I need the socket in a mower's nose that guides it onto its dock. 30,000 a year.

Take the port's front face, which at its middle stands about 2 mm ahead of the shell right round it, as depth zero and the port's centre as height zero. The dock's tongue is 54 mm wide and 14 mm high, and enters 31 mm deep. The mower may arrive 12 mm off to the side and 2 mm off in height. Two contacts inside are each held by an M3 screw through the rear wall, 12 mm to each side at height zero. Contact and screw head together stand 3 mm off that wall. Each contact also has a blade, 18 mm to each side and 9 mm high, that stands 13 mm off the wall and enters a slot in the tongue. The body shell offers two M3 screws from above, at depth 32.5 mm and 37 mm to each side, under a flat face at height 10 mm; each takes a self-locking nut from below. The shell's opening for the port is 24.8 mm high, 107 mm wide at the foot and 94.6 mm at the top.

If the wheels keep driving, the tongue pushes with up to 120 N. Rain and sun reach the port, and it carries 25.5 V.

The port is a funnel with a closed end. Its mouth is 82 x 20 mm, so it catches the tongue 14 mm off to the side and 3 mm off in height. Over 17.5 mm it narrows to 56 x 16 mm, which leaves 1 mm round the tongue. From there it runs nearly straight, so the tongue is lined up before it meets the contacts' blades, 4.6 mm further in at 22.1 mm. The rear wall's inner face is at 35.1 mm, which leaves 32.1 mm for the tongue's 31.

Two flat ears lie under the shell's face. Their slots are open to the rear, and the closed ends bear on the screws when the dock pushes. Each takes 60 N on 3 x 2.05 mm, or about 10 MPa.

I mould it in ASA, as it stands in the sun and must insulate. The funnel's wall is 2.1 mm, but 1.7 on its slanting flanks, and the rear wall 2.4. A bezel fills the shell's opening, with a gap of about 0.4 mm all round, and is hollow behind, against sink marks. Only its upper corners, where the ears join it, stay solid and 4.7 mm thick, and may still sink a little. The gate is under the bezel.

CAD program (CadQuery, mm):

```python
"""Charging port.

x runs from the nose to the tail, and z up. Depth zero is at x = -363.5, and height zero at z = 121.
"""

import math
import cadquery as cq

SKIN = 2.4
PORT_X, PORT_BACK, PORT_Z = -363.5, -326, 121
PORT_BEZEL = [(53, 109), (47, 133)]  # (y, z)
PORT_SCREW = (-331, 37)
PORT_ROOF = 131
CONTACT_Y = 12


def slope(degrees):
    return math.tan(math.radians(degrees))


def across(half):
    """A whole outline in (y, z) from its +y half, which rises."""
    return [*half, *((-y, z) for y, z in reversed(half))]


def oblong(length, width, radius, x, grow=0):
    """A rounded rectangle at depth x, moved outward by grow."""
    sketch = cq.Sketch().rect(length + 2 * grow, width + 2 * grow).vertices().fillet(radius + grow).reset()
    return sketch.moved(cq.Location(cq.Vector(0, 0, x)))


mouth, throat, throat_x, sleeve_x = (82, 20, 3), (56, 16, 3), -346, -353


def funnel(wall):
    return (
        cq.Workplane("YZ", origin=(0, 0, PORT_Z))
        .placeSketch(
            oblong(*mouth, PORT_X, wall),
            oblong(*throat, throat_x, wall),
            oblong(*throat, PORT_BACK - SKIN * (not wall), wall - 0.25),
        )
        .loft(ruled=True)
    )


bezel = across(PORT_BEZEL)
port = (
    cq.Workplane("YZ", origin=(PORT_X, 0, 0))
    .placeSketch(cq.Sketch().polygon([*bezel, bezel[0]]).vertices().fillet(2).reset())
    .extrude(sleeve_x - PORT_X, taper=1)
)

pocket = (
    cq.Workplane("YZ", origin=(sleeve_x, 0, 0))
    .polyline([(20, 111.2), (50.4, 111.2), (46.1, 128.3), (20, 128.3)])
    .close()
    .extrude(PORT_X + SKIN - sleeve_x, taper=1)
)
port = port.cut(pocket).cut(pocket.mirror("XZ"))

port = port.union(funnel(2.1).intersect(cq.Workplane("XY").box(60, 120, 40).translate((PORT_X + 31, 0, 120))))

# ears
ear_length = PORT_BACK - (sleeve_x - 1)
ear_grow = ear_length * slope(0.55)
ears = (
    cq.Workplane("YZ", origin=(sleeve_x - 1, 0, PORT_ROOF - 1.1))
    .rect(2 * PORT_SCREW[1] + 10 + 2 * ear_grow, 2.05 + 2 * ear_grow)
    .extrude(ear_length, taper=0.55)
)
port = port.union(ears).cut(funnel(0))

screw_slot = cq.Workplane("XY").box(12, 3.4, 4).edges("|Z").fillet(1.6)
for y in (PORT_SCREW[1], -PORT_SCREW[1]):
    port = port.cut(screw_slot.translate((PORT_SCREW[0] + 4.3, y, PORT_ROOF - 1)))

contacts = (
    cq.Workplane("YZ", origin=(PORT_BACK - 3, 0, PORT_Z))
    .pushPoints([(CONTACT_Y, 0), (-CONTACT_Y, 0)])
    .circle(3.2 / 2)
    .extrude(3)
)
result = port.cut(contacts)
```
